A robot's batteries and fuses lie under a screwed hatch on its deck, and the machine is hosed down after use. This part keeps the water out. Positions are from the middle of the deck's opening.

- The opening is 262 × 166 mm, with 6 mm corners.
- The hatch is a flat 3 mm plate that can bend between its screws. It is meant to sit 2 mm above the deck, and only the seal lies between them.
- Eight M4 screws pass through the joint: at x = -140 and 140 with y = -92, 0 and 92, and at x = 0 with y = -92 and 92.
- Rails stand on the deck at y = -103 and 103.
- The hatch comes off for battery service and goes back on the same seal.
- 60 a year.

A thin plate on screws 92 to 140 mm apart can't press a hard seal evenly, so the seal has to be soft. I choose closed-cell EPDM foam, which doesn't soak up water. At 3 mm thick it is squeezed by a third in the 2 mm gap, and that leaves room for some bow in the plate.

It is one closed frame, 292 × 196 mm outside and 266 × 170 mm inside, so no joint can leak. The band is 13 mm wide. Its inner edge stays 2 mm back from the opening and its outer edge 5 mm from the rails.

With only foam round the screws, nothing would hold the 2 mm gap: tightened screws would crush the foam beside them and bow the plate up between them. So each screw passes through a stainless spacer ring 7 mm across, with a 4.3 mm bore and 2 mm thick, and is tightened until the hatch bears on the ring. The band has eight 7 mm holes for the rings, where bare screws would need only 4.5 mm. The rings are separate parts, to be ordered with the seal, eight for each. That leaves 3.5 mm of foam on the ring's inner side and 2.5 mm on its outer side. A laser cuts the frame and its holes from flat sheet, so 60 a year need no cutting die.

CAD program (build123d, mm):

```python
"""Hatch gasket. The middle of the deck's opening lies at x = 165, y = 0, and the deck's top at z = 0."""

import math
from build123d import *

Z = Vector(0, 0, 1)
CUT = Mode.SUBTRACT
SPACER_D = 7  # a ring 2 mm thick round each screw holds the hatch's gap
HATCH_X = (34, 296)
HATCH_HALF = 83
HATCH_RIM = 18
HATCH_GASKET_T = 3
HATCH_SCREWS = [(x, y) for x in (HATCH_X[0] - HATCH_RIM / 2, sum(HATCH_X) / 2, HATCH_X[1] + HATCH_RIM / 2)
                for y in (-HATCH_HALF - HATCH_RIM / 2, 0, HATCH_HALF + HATCH_RIM / 2) if y or x != sum(HATCH_X) / 2]


def at(point, z=Z, x=None):
    return Location(Plane(origin=point, x_dir=x, z_dir=z))


def rect(a0, a1, b0, b1, r=0):
    return [(a0, b0, r), (a1, b0, r), (a1, b1, r), (a0, b1, r)]


def on(axis, level, points):
    """Points of a face that lies square to the axis: (y, z), (x, z) or (x, y)."""
    return [(level, a, b) if axis.X else (a, level, b) if axis.Y else (a, b, level) for a, b in points]


def outline(corners, plane=Plane.XY):
    """A sketch through corners (a, b) or (a, b, radius)."""
    points, runs = [Vector(c[0], c[1]) for c in corners], []
    for k, (point, corner) in enumerate(zip(points, corners)):
        if len(corner) < 3 or not corner[2]:
            runs.append([point])
            continue
        back, ahead = (points[k - 1] - point).normalized(), (points[(k + 1) % len(points)] - point).normalized()
        half, r = math.acos(back.dot(ahead)) / 2, corner[2]
        crown = point + (back + ahead).normalized() * (r / math.sin(half) - r)
        runs.append([point + back * (r / math.tan(half)), crown, point + ahead * (r / math.tan(half))])
    with BuildSketch(plane, mode=Mode.PRIVATE) as sketch:
        with BuildLine():
            for run, following in zip(runs, runs[1:] + runs[:1]):
                if len(run) == 3:
                    ThreePointArc(*run)
                if (following[0] - run[-1]).length > 1e-6:
                    Line(run[-1], following[0])
        make_face()
    return sketch.sketch


def pad(corners, axis, low, high, mode=Mode.ADD):
    """An outline extruded along X, Y or Z from low to high."""
    plane = Plane.YZ.offset(low) if axis.X else Plane.XZ.offset(-low) if axis.Y else Plane.XY.offset(low)
    extrude(outline(corners, plane), amount=high - low, dir=axis, mode=mode)


def boss(way, level, points, d, length, mode=Mode.ADD):
    with Locations(*[at(p, way) for p in on(way, level, points)]):
        Cylinder(d / 2, length, align=(Align.CENTER, Align.CENTER, Align.MIN), mode=mode)


def drill(way, level, points, d, depth):
    boss(way, level, points, d, depth, CUT)


def hatch_outline(rim, front=None):
    return rect(HATCH_X[0] - rim, front or HATCH_X[1] + rim, -HATCH_HALF - rim, HATCH_HALF + rim, 6)


with BuildPart() as gasket:
    pad(hatch_outline(HATCH_RIM - 3), Z, 0, HATCH_GASKET_T)
    pad(hatch_outline(2), Z, 0, HATCH_GASKET_T, CUT)
    drill(Z, 0, HATCH_SCREWS, SPACER_D, HATCH_GASKET_T)

result = gasket.part
```
